- Curved, painted cover that closes the top of a robot's base; the same piece at front and rear, so 200 a year.
- Heights from the floor, x from the middle, y outward from the middle, mm.
- It stands on a deck at height 243, with M4 threads at (±118, 171).
- The panel below, curved to R900 and 260 out, has its top edge at 175 as far as x ±113, rising at R50 to 187 at ±145. Its 4.2 mm screws come up at (±100, 229), through lugs whose tops lie at 175.5.
- A scanner looks out over it at height 274.
- Lamp bases, 36 across, hang down to 268 at (±146, 176).
- Side walls stand 416 apart. Their skins turn in round the base's corners to x ±145, with a rim 13 wide inside the base's outline, which the part must pass over as it comes off.
- Parts behind reach y 158.5, and 160 from height 263 up; sensor noses above 267 reach 166.
- It must come off with the panel, 8 upward to clear the panel's pegs and then outward. Expect knocks from trolleys.

A double-curved visible surface, wanted 200 times a year, justifies an aluminium injection mould. ABS at 2.5 mm is tough enough for knocks and takes paint. The top's inside lies 3.25 mm straight below its outside, which makes most of the top 2.4 to 3.1 mm thick at right angles to its surface. The steep front corners would come out only about 1.8 mm thick that way. There the inside is the outside's own shape, moved 2.2 mm toward the robot's middle and 1.4 mm down, which makes them about 2.5 mm thick. Bosses and end faces have 0.6 degrees of draft.

The middle of the top is cut down to a ledge at 258 mm, which leaves 16 mm under the scanner's beam and 10 mm under the lamp bases. The same ledge gives a screwdriver access: two bosses run from it down to the deck, about 15 mm tall.

Two more bosses at the front take the panel's screws from below, each tied to the front wall by a thin rib. Panel and shoulder therefore lift off as one. The lower edge follows the panel's with a 0.5 mm gap, and the 409 mm width leaves 3.5 mm at each side wall. The two outer peaks are thicker than the wall and may show a slight sink. So may the top over the panel's bosses, whose walls are about 3.2 mm thick where they meet it.

The part in build123d (millimetres):

```python
"""Shoulder, drawn as the front piece: outward is -y."""

import functools
import math
from build123d import *

SIDES = (-1, 1)
WALL = 2.5
DRAFT = 0.6
SEAM = 0.5
CLEAR = {3: 3.4, 4: 4.5, 5: 5.5, 6: 6.6}
PILOT = {2.9: 2.3, 3.5: 2.8, 4.2: 3.3}  # for thread-forming screws
HALF_W, HALF_D = 230, 260
FLAT, SIDE_R, NOSE_R, CORNER_R = 60, 520, 900, 85
SKIN_RIM = 13
NOSE_X = 145
PANEL_TOP = 175
HORN_X, HORN_R = 113, 50  # the seam between shoulder and panel turns up at both ends
SHOULDER_X, SHOULDER_Y, SLOT_Z, SLOT_X, SLOT_R = 204.5, 160, 258, 145, 26
SHOULDER_ROOT_R = WALL / 2  # inside, along the rear wall's top and the slot's front edge
SHOULDER_ROWS = [(-266, 156, 212, 156), (-249, 164, 218, 188), (-234, 178, 224, 217), (-217, 198, 233, 240),  # y, half width, z in the middle, z at the side
                 (-198, 212, 244, 255), (-179, 218, 257, 269), (-SHOULDER_Y, 218, 273, 287)]
DECK_T = 3.04
DECK_Z = 240
DECK_TOP = DECK_Z + DECK_T
SHOULDER_WALL = [(240, 0), (240, 275), (204, 275), (180, DECK_TOP)]  # x, z: the shoulder's rear wall stands on the deck, and is cut back to pass over the skins' rims
NOSE_SCREW = (100, 229)
SHOULDER_SCREW = (118, 171)
UP = (0, 0, 1)
DOWN = (0, 0, -1)


def outline(corners):
    """A polygon of (u, v) or (u, v, radius) corners."""
    turning = sum(a[0] * b[1] - b[0] * a[1] for a, b in zip(corners, corners[1:] + corners[:1]))
    with BuildSketch() as sketch:
        Polygon(*[c[:2] for c in (corners if turning > 0 else corners[::-1])], align=None)
        for u, v, radius in (c for c in corners if len(c) > 2 and c[2]):
            fillet(sketch.vertices().sort_by_distance((u, v, 0))[0], radius)
    return sketch.sketch


def along_y(sketch, y0, y1):
    """An (x, z) sketch extruded from y0 to y1."""
    return Solid.extrude((Plane.XZ.offset(-y0) * sketch).face(), (0, y1 - y0, 0))


def patch(x0, x1, y0, y1):
    """A rectangle between two corners."""
    return outline([(x0, y0), (x1, y0), (x1, y1), (x0, y1)])


def drafted(sketch, z0, z1, true_at=None, angle=DRAFT):
    """An (x, y) sketch extruded upward with mould draft; it has its drawn size at z0, or at the height given."""
    with BuildPart() as column:
        with BuildSketch(Plane.XY.offset(z0)):
            add(sketch)
            if true_at:
                offset(amount=(true_at - z0) * math.tan(math.radians(angle)), kind=Kind.INTERSECTION)
        extrude(amount=z1 - z0, taper=angle)
    return column.part


def peg(start, way, d, length, angle=DRAFT):
    """A rod with mould draft."""
    return Solid.make_cone(d / 2, d / 2 - length * math.tan(math.radians(angle)), length, Plane(start, z_dir=way))


@functools.cache
def plan(inset=0):
    """The body seen from above: crowned sides and ends, joined by round corners."""
    side, nose = Vector(HALF_W - SIDE_R, FLAT), Vector(0, HALF_D - NOSE_R)
    to_side, to_nose, apart = SIDE_R - CORNER_R, NOSE_R - CORNER_R, (nose - side).length
    run, way = (to_side**2 - to_nose**2 + apart**2) / (2 * apart), (nose - side).normalized()
    corner = side + way * run + Vector(-way.Y, way.X) * math.sqrt(to_side**2 - run**2)
    p, q = side + (corner - side).normalized() * (SIDE_R - inset), nose + (corner - nose).normalized() * (NOSE_R - inset)
    with BuildSketch() as sketch:
        with BuildLine():
            for sx in SIDES:
                Line((sx * (HALF_W - inset), -sx * FLAT), (sx * (HALF_W - inset), sx * FLAT))
                ThreePointArc((sx * q.X, sx * q.Y), (0, sx * (HALF_D - inset)), (-sx * q.X, sx * q.Y))
                for sy in SIDES:
                    RadiusArc((sx * (HALF_W - inset), sy * FLAT), (sx * p.X, sy * p.Y), -sx * sy * (SIDE_R - inset))
                    RadiusArc((sx * p.X, sy * p.Y), (sx * q.X, sy * q.Y), -sx * sy * (CORNER_R - inset))
        make_face()
    return sketch.sketch


@functools.cache
def shoulder_body(inset=0):
    """The shoulder as a solid; at the wall's thickness inside, it is the mould's core."""
    def section(y, half, middle, side):
        top = [(half * k / 5, y, middle + (side - middle) * (k / 5) ** 4 - 1.3 * inset) for k in range(-5, 6)]
        return Wire([Edge.make_spline([Vector(p) for p in top]), *Wire.make_polygon([top[-1], (half, y, 100), (-half, y, 100), top[0]], close=False).edges()])

    notch = SLOT_X + SLOT_R + inset
    with BuildPart() as body:
        add(Solid.make_loft([section(*row) for row in SHOULDER_ROWS]))
        add(peg((0, NOSE_R - HALF_D, PANEL_TOP - 20), UP, 2 * (NOSE_R - inset) + 0.4, 200), mode=Mode.INTERSECT)
        fillet(body.edges().filter_by_position(Axis.Z, 190, 230).sort_by(SortBy.LENGTH)[-1], 9 - inset)
        add(along_y(outline([(-notch, SLOT_Z - inset, SLOT_R + inset), (notch, SLOT_Z - inset, SLOT_R + inset), (notch, 320), (-notch, 320)]), -300, 0), mode=Mode.SUBTRACT)
        add(drafted(patch(-300, 300, -300, -SHOULDER_Y - inset - 0.2), 0, 400, DECK_TOP), mode=Mode.INTERSECT)
        ridge = body.faces().sort_by_distance((0, -SHOULDER_Y, DECK_TOP))[0].edges().filter_by_position(Axis.Z, DECK_TOP, 300)
        fillet(ridge if inset else ridge.filter_by_position(Axis.X, -notch, notch), SHOULDER_ROOT_R + WALL - inset)
        if inset:
            fillet(body.faces().sort_by_distance((0, -SHOULDER_Y - 10, SLOT_Z))[0].edges().sort_by(Axis.Y)[0], SHOULDER_ROOT_R)
    return body.part


def under_seam(up):
    """All under the panel's upper edge, raised by so much."""
    low, reach = PANEL_TOP + up, NOSE_X - HORN_X
    high = low + HORN_R - math.sqrt(HORN_R**2 - reach**2)
    with BuildSketch() as sketch:
        with BuildLine():
            Polyline((-NOSE_X, high), (-300, high), (-300, 0), (0, 0))
            TangentArc((-HORN_X, low), (-NOSE_X, high), tangent=(-1, 0))
            Line((-HORN_X, low), (0, low))
            mirror(about=Plane.YZ)
        make_face()
    return along_y(sketch.sketch, -300, 0)


UNDER_SHOULDER = [under_seam(SEAM), along_y(outline([(sx * x, z) for sx in SIDES for x, z in SHOULDER_WALL[::sx]]), -SHOULDER_Y - 5, 0)]

foot = PANEL_TOP + SEAM
between_skins = drafted(plan(SKIN_RIM + SEAM), foot - 1, 300) & drafted(patch(-SHOULDER_X, SHOULDER_X, -300, 0), foot - 1, 300, DECK_TOP)
# Kept out of the core, so that the steep front corners are as thick as the rest: all that lies outside the shoulder's own shape, moved inward and down
steep = along_y(patch(-300, 300, 0, 400), -300, -200) - Pos(0, 2.2, -1.4) * shoulder_body()
with BuildPart() as shoulder:
    add(shoulder_body())
    add(between_skins + drafted(patch(SEAM - NOSE_X, NOSE_X - SEAM, -300, -200), foot - 1, 300), mode=Mode.INTERSECT)
    add(shoulder_body(WALL) - steep, mode=Mode.SUBTRACT)  # after the trimming, so that the core cuts clean through both sides
    add(UNDER_SHOULDER, mode=Mode.SUBTRACT)
    for sx in SIDES:  # bosses on the deck, screwed from the slot, and bosses for the panel
        x, y = sx * SHOULDER_SCREW[0], -SHOULDER_SCREW[1]
        add(peg((x, y, DECK_TOP), UP, 9, SLOT_Z - DECK_TOP - 1, -DRAFT))
        add(peg((x, y, SLOT_Z), DOWN, CLEAR[4], SLOT_Z - DECK_TOP, -DRAFT), mode=Mode.SUBTRACT)
        x, y = sx * NOSE_SCREW[0], -NOSE_SCREW[1]
        add((peg((x, y, foot), UP, 8, 60, -DRAFT) + drafted(patch(x - 0.6, x + 0.6, -HALF_D, y), foot, 240, angle=-DRAFT)) & shoulder_body(1))
        add(peg((x, y, foot), UP, PILOT[4.2] + 0.2, 48), mode=Mode.SUBTRACT)

result = shoulder.part
```
